A robot-joint reducer has a rotating carrier with three posts. This plate closes it on the motor side and supports the near ends of three cranks. Heights run from its outer face.

- Posts end at height 29, at 60°, 180° and 300°. Each offers two M16 threads, 75 mm out and 14 to either side, and a 10 mm taper-pin hole at 60.5 mm.
- Crank bearing cups, 58 mm OD, stand at 0°, 120° and 240° on a 63 mm radius. Their backs are at 10.5, each on a 1 mm shim and a 2 mm circlip.
- A main bearing inner ring, 200 × 24 mm, starts at 8, with a 2 mm spacer ring behind it.
- A 48 mm input shaft turns in the centre.
- The fixed housing's mouth is 250 mm wide.
- The joint to the posts carries 51 kN of torque load, plus up to 28 kN from tilting and 11 from the side push of the cranks.
- Build rate: 3,000 a year.

Three crank seats and a bearing journal have to line up with those in the carrier. The plate is therefore screwed to its own carrier, and cup seats, journal and taper holes are finished through both in one holding. They stay a pair for life. Ductile iron, sand cast, then turned and milled, suits the plain thick shape.

The screws do most of the holding. Six M16 at about 100 kN each give 90 kN by friction, less what bearing preload takes away, against 90 at the worst. So three taper pins back them up. The heads sink into counterbores 17 mm deep, which leaves 12 mm of iron under them and nothing standing out.

The journal runs from height 6 to 29. Below it a 214 mm shoulder backs the spacer and clears the housing's mouth by 18 mm a side. The 52 mm centre hole leaves 2 mm round the input shaft.

CAD program (CadQuery, mm):

```python
"""Hold flange."""

from math import cos, radians, sin
import cadquery as cq

EDGE = 0.5
LEAD_IN = 1
CRANKS = 3
MODULE = 1.75
GEAR_TEETH = 57
PINION_TEETH = 15
CRANK_R = MODULE * (GEAR_TEETH + PINION_TEETH) / 2
RING_Z0, RING_Z1 = 32, 72  # the pin ring inside the fixed housing, between this plate and the carrier's own
RING_MID = (RING_Z0 + RING_Z1) / 2
MAIN_BORE = 200
MAIN_W = 24
MAIN_PRESS = 0.02  # a light fit, which the carrier screws draw home
MAIN_JOURNAL_D = MAIN_BORE + MAIN_PRESS
MAIN_Z0 = RING_Z0 - MAIN_W
SPACER_T = 2  # ground to the gauged stand-off of the fitted bearings, plus the preload
CENTRE_HOLE_D = 52
LANDS = (60, 180, 300)
PLATE_GAP = 3  # between each carrier half and the pin ring
POST_Z = RING_Z0 - PLATE_GAP
HOLD_D = 214
HOLD_SHOULDER_Z = MAIN_Z0 - SPACER_T
SCREW_X, SCREW_Y = 75, 14
SCREW_HOLE_D, SCREW_SINK_D, SCREW_SINK = 17.5, 26, 17
LOCATOR_D, LOCATOR_L, LOCATOR_TAPER = 10, 40, 1 / 50  # ISO 8736 taper pin, by its small end
LOCATOR_R = 60.5
LOCATOR_Z = POST_Z - LOCATOR_L / 2  # its large end, when the taper has stopped it
LOCATOR_PRESS = 0.02  # driven 1 past hand-tight, whatever its size: the thinnest pin of h10 goes 2.9 deeper, and the blind hole in the post has 4 to spare
WASHER_T = 1.5
TAPER_OD = 58
TAPER_W = 20
CUP_SEAT_D = TAPER_OD - 0.02
SHIM_T = 1
BORE_CLIP_T, BORE_GROOVE_D, BORE_GROOVE_W = 2, 61, 2.15  # DIN 472, 58
CONE_OFF = RING_Z1 - RING_MID + WASHER_T  # this and the next two from the middle of the pin ring
SHIM_OFF = CONE_OFF + TAPER_W
BORE_CLIP_OFF = SHIM_OFF + SHIM_T


def polar(r, angle):
    return r * cos(radians(angle)), r * sin(radians(angle))


def turned(x, y, angle):
    c, s = polar(1, angle)
    return x * c - y * s, x * s + y * c


CRANK_AT = [polar(CRANK_R, k * 360 / CRANKS) for k in range(CRANKS)]
SCREW_AT = [turned(SCREW_X, side * SCREW_Y, land) for land in LANDS for side in (-1, 1)]
LOCATOR_AT = [polar(LOCATOR_R, land) for land in LANDS]


def round_piece(corners):
    """A round piece about Z, from the corners (diameter, height) of half its section."""
    return (
        cq.Workplane("XZ")
        .polyline([(d / 2, z) for d, z in corners])
        .close()
        .revolve(360, (0, 0, 0), (0, 1, 0))
    )


def locator_hole_d(z):
    return LOCATOR_D - LOCATOR_PRESS + (LOCATOR_Z + LOCATOR_L - z) * LOCATOR_TAPER


def crank_bores(bottom, top):
    """Three seats for the tapered cups, each with its circlip groove and a lead-in at both ends."""
    low = RING_MID - BORE_CLIP_OFF - BORE_CLIP_T
    high = low + BORE_GROOVE_W
    bore = round_piece([
        (0, bottom), (CUP_SEAT_D + 2 * EDGE, bottom), (CUP_SEAT_D, bottom + EDGE),
        (CUP_SEAT_D, low), (BORE_GROOVE_D, low), (BORE_GROOVE_D, high), (CUP_SEAT_D, high),
        (CUP_SEAT_D, top - EDGE), (CUP_SEAT_D + 2 * EDGE, top), (0, top),
    ]).val()
    return cq.Workplane("XY").pushPoints(CRANK_AT).eachpoint(lambda loc: bore.moved(loc))


def locator_holes(mouth, end):
    """One half's share of the three taper holes."""
    hole = round_piece([
        (0, mouth), (locator_hole_d(mouth) + 2 * EDGE, mouth), (locator_hole_d(mouth + EDGE), mouth + EDGE),
        (locator_hole_d(end), end), (0, end),
    ]).val()
    return cq.Workplane("XY").pushPoints(LOCATOR_AT).eachpoint(lambda loc: hole.moved(loc))


flange = round_piece([
    (CENTRE_HOLE_D, EDGE), (CENTRE_HOLE_D + 2 * EDGE, 0),
    (HOLD_D - 2 * LEAD_IN, 0), (HOLD_D, LEAD_IN),
    (HOLD_D, HOLD_SHOULDER_Z), (MAIN_JOURNAL_D, HOLD_SHOULDER_Z),
    (MAIN_JOURNAL_D, POST_Z - LEAD_IN), (MAIN_JOURNAL_D - 2 * LEAD_IN, POST_Z),
    (CENTRE_HOLE_D, POST_Z),
])
flange = flange.cut(crank_bores(0, POST_Z))
screw_holes = cq.Workplane("XY").pushPoints(SCREW_AT).circle(SCREW_HOLE_D / 2).extrude(POST_Z)
screw_sinks = cq.Workplane("XY").pushPoints(SCREW_AT).circle(SCREW_SINK_D / 2).extrude(SCREW_SINK)
flange = flange.cut(screw_holes).cut(screw_sinks)
flange = flange.cut(locator_holes(0, POST_Z))

result = flange
```
